The landing legs of a 16 kg drone stand under its body plate. This piece joins one leg to the plate.

Datum: the point where the leg's axis meets the plate's underside.
- Plate: 1.5 mm glass laminate, level, free to be drilled. Screws can come from above.
- Leg: aluminium tube 20 mm outside with a 0.75 mm wall, leaning 20° outward. It may be cross-drilled and sleeved.
- The foot is 373 mm below the plate and 136 mm outboard.
- Load: 40 N up at the foot when standing, 120 N in a hard landing. Trays tie the legs lower down, but don't count on them: allow 16 N m at the plate.
- The leg must not turn or work loose, and must be replaceable with hand tools.

Quantity: 800 a year.

The job is to turn a level face into a 20° bore, so I mill a wedge with a barrel in line with the leg, in 6061. The barrel is cut on an angle plate.

The base is 34 x 27 mm with four M3 threads. A landing pries it about its outboard edge: 16 N m over 30.5 mm is about 530 N on the inboard pair, 265 N each. Those have full depth. The outboard pair come out through the wedge, which is about 5.5 mm thick there, still nearly two diameters.

The bore is 20.1 mm and grips the leg over 30 mm. Above it a 16 mm bore leaves a ledge that the tube's end meets. A thin tube must be held all round, so the inboard side is slit for 22 mm and an M3 pinch screw through a lug draws it shut. A cross bolt 26 mm down the leg stops turning and pull-out; two flats 24 mm apart seat its head and nut.

CAD program (OpenSCAD, mm):

```openscad
// Leg socket.

$fn = 96;
eps = 0.01;

PITCH = 0.5;  // M3, metric coarse
CLEAR = 3.2;  // M3 clearance drill
TUBE_PLAY = 0.1;  // a socket's bore over its stock tube; every socket is slit and drawn shut
LEAD_IN = 0.5;
DEEP_CORNER = 5.3;
BARREL = 34;
LUG_WIDTH = 12;
SPOT_FACE = 6;
SLIT = 2;
LEG = 20;
LEAN = 20;

LEG_BARREL = 25;
LEG_FLATS = 24;
// along the leg from the plate
LEG_SEAT = 6;
LEG_WEDGE = 10.5;
LEG_MOUTH = 36;
LEG_BOLT = 26;
// the socket's clamp, on its inboard side
LEG_LUG = 18;
LEG_LUG_FROM = 26;
LEG_PINCH = [31, 14.3];  // down the leg, inboard
LEG_SLIT_FROM = 14;
LEG_WAY = 16;
LEG_BASE = [-15, 19];
LEG_BASE_WIDTH = 27;
LEG_THREAD = 7;
LEG_HOLES = [for (x = [-11.5, 15.5], s = [-1, 1]) [x, s * 9.5]];
LEG_RELIEF = LEG_BARREL / 2 + 0.5;

// The leg's frame: z down the leg, x inboard.
module along_leg() {
    rotate([0, 180 - LEAN, 0]) children();
}

// A bore down from z = 0 with a lead-in chamfer.
module seat(d, depth) {
    translate([0, 0, -depth]) cylinder(d = d, h = depth + eps);
    translate([0, 0, -LEAD_IN])
        cylinder(r1 = d / 2, r2 = d / 2 + LEAD_IN + eps, h = LEAD_IN + eps);
}

// A blind thread, drilled four pitches deeper.
module tapped(d, depth) {
    translate([0, 0, -depth]) cylinder(d = d, h = depth + eps);
    translate([0, 0, -depth - 4 * PITCH])
        cylinder(d = d - PITCH, h = depth + 4 * PITCH + eps);
}

// For an M3 screw that draws a slit shut along y: spot face, clearance and thread.
module pinch_hole() {
    translate([0, LUG_WIDTH / 2, 0]) rotate([-90, 0, 0]) cylinder(d = SPOT_FACE, h = BARREL);
    rotate([-90, 0, 0]) cylinder(d = CLEAR, h = BARREL);
    rotate([90, 0, 0]) cylinder(d = 3, h = BARREL);
}

// A circle with a rectangular pad, blended into it, between two flats.
module leg_section() {
    intersection() {
        offset(r = -DEEP_CORNER) offset(delta = DEEP_CORNER) {
            circle(d = LEG_BARREL);
            translate([0, -LUG_WIDTH / 2]) square([LEG_LUG, LUG_WIDTH]);
        }
        square([2 * LEG_BARREL, LEG_FLATS], center = true);
    }
}

module base() {
    function wedge_z(x) = (x * sin(LEAN) - LEG_WEDGE) / cos(LEAN);
    rotate([90, 0, 0])
        linear_extrude(LEG_BASE_WIDTH, center = true)
            polygon([
                [LEG_BASE[0], 0],
                [LEG_BASE[0], wedge_z(LEG_BASE[0])],
                [LEG_BASE[1], wedge_z(LEG_BASE[1])],
                [LEG_BASE[1], 0]
            ]);
}

module barrel() {
    difference() {
        translate([0, 0, LEG_WEDGE - eps])
            linear_extrude(LEG_MOUTH - LEG_WEDGE + eps) leg_section();
        // relief behind the lug
        translate([LEG_RELIEF, -LEG_BARREL / 2, LEG_WEDGE - 2 * eps])
            cube([LEG_LUG, LEG_BARREL, LEG_LUG_FROM - LEG_WEDGE + 2 * eps]);
    }
}

module slit() {
    hull()
        for (z = [LEG_SLIT_FROM + SLIT / 2, LEG_MOUTH + SLIT])
            translate([0, 0, z]) rotate([0, 90, 0]) cylinder(d = SLIT, h = LEG_LUG + eps);
}

difference() {
    union() {
        base();
        along_leg() barrel();
    }
    along_leg() {
        slit();
        translate([LEG_PINCH[1], 0, LEG_PINCH[0]]) pinch_hole();
        translate([0, 0, LEG_MOUTH]) seat(LEG + TUBE_PLAY, LEG_MOUTH - LEG_SEAT);
        translate([0, 0, -LEG_SEAT]) cylinder(d = LEG_WAY, h = 2 * LEG_SEAT + eps);
        translate([0, 0, LEG_BOLT])
            rotate([90, 0, 0]) cylinder(d = CLEAR, h = 2 * LEG_BARREL, center = true);
    }
    for (p = LEG_HOLES)
        translate(p) tapped(3, LEG_THREAD);
}
```
